The left end of a robot's moving bridge has no drive; it just rolls along on one guide block. Please design the foot that joins the bridge's left column to that block.

Take the centre of the block's top as datum, with x to the right, y to the rear along the rail, and z up.
- The block has four M4 threads, 5 mm deep, on a 26 x 26 mm square.
- The column is a plate 15 mm thick, from x -5 to 45 and y 23 to 38. Its lower end is at z 11. It has one 9 mm hole through it at x 20, z 26, for an M8 screw put in from the front.

The other end of the bridge is the datum, and this rail may lie up to 1.5 mm off its line sideways. The foot carries up to 120 N down, at up to 500 mm/s. We need 20 a year, for indoor use.

The foot must hold the column upright yet leave the block free to find its own line while it is fitted. An angle does both, and at 20 a year I mill it from 6061 bar in one piece, so nothing can shift between base and upright.

The base is 66 x 78 mm and 11 mm thick, which brings it up to the column's lower end. An M4 x 16 with a 0.8 mm washer then reaches 16 - 0.8 - 11 = 4.2 mm into the block's 5 mm threads. Its four holes are slots, 4.5 mm wide and 3 mm longer than that across the rail, so the block can sit 1.5 mm to either side.

The upright stands behind the column, 40 mm high and 16 mm thick, with the M8 thread right through it at x 20, z 26. An M8 x 25 passes 15 mm of column and has 10 mm of thread. The screw heads on the base stay in front of the column, where a key reaches them.

The model, in build123d:

```python
"""Passive foot. About its guide block's top; the slots let the block find its own line."""

from collections import namedtuple
from build123d import *

UP = (0, 0, 1)
BACK = (0, 1, 0)
ORIGIN, CUT = (0, 0, 0), Mode.SUBTRACT
CLEAR = {3: 3.4, 4: 4.5, 5: 5.5, 6: 6.6, 8: 9}
PROFILE = 40
WIDTH = 880
TOP = 950
HALF = PROFILE / 2
POST_X = WIDTH / 2 - HALF
Guide = namedtuple("Guide", "width height waist pitch hole head sink top gap block_w block_l steel_l holes thread deep")
GUIDE_15 = Guide(15, 15, 11, 60, 4.5, 7.5, 5.3, 28, 4.3, 34, 61.4, 39.4, 26, 4, 5)
BRIDGE_Y = 563
PASSIVE_BLOCK_Y = 540
COLUMN_T = 15
SHOE_X, SHOE_Y, SHOE_T, SHOE_H, SHOE_BOLT, SHOE_FLOAT = (-441, -375), (516, 594), 11, 40, (-400, 1004), 3
SHOE_Z = TOP + GUIDE_15.top


def spot(point=ORIGIN, way=UP, x=None):
    return Location(Plane(tuple(point), x_dir=x, z_dir=tuple(way)))


def slab(xs, ys, zs, mode=Mode.ADD):
    with Locations((min(xs), min(ys), min(zs))):
        Box(*(abs(b - a) for a, b in (xs, ys, zs)), align=Align.MIN, mode=mode)


def drill(d, way, points, depth):
    """Holes into a face that looks along way."""
    with Locations(*[spot(p, way) for p in points]):
        Cylinder(d / 2, depth, align=(Align.CENTER, Align.CENTER, Align.MAX), mode=CUT)


xs, ys = [x + POST_X for x in SHOE_X], [y - PASSIVE_BLOCK_Y for y in SHOE_Y]
upright = BRIDGE_Y + COLUMN_T - PASSIVE_BLOCK_Y
with BuildPart() as foot:
    slab(xs, ys, (0, SHOE_T))
    slab(xs, (upright, ys[1]), (0, SHOE_H))
    with BuildSketch():
        with GridLocations(GUIDE_15.holes, GUIDE_15.holes, 2, 2):
            SlotCenterToCenter(SHOE_FLOAT, CLEAR[4])
    extrude(amount=SHOE_T, mode=CUT)
    drill(8, BACK, [(SHOE_BOLT[0] + POST_X, ys[1], SHOE_BOLT[1] - SHOE_Z)], ys[1] - upright)

result = foot.part
```
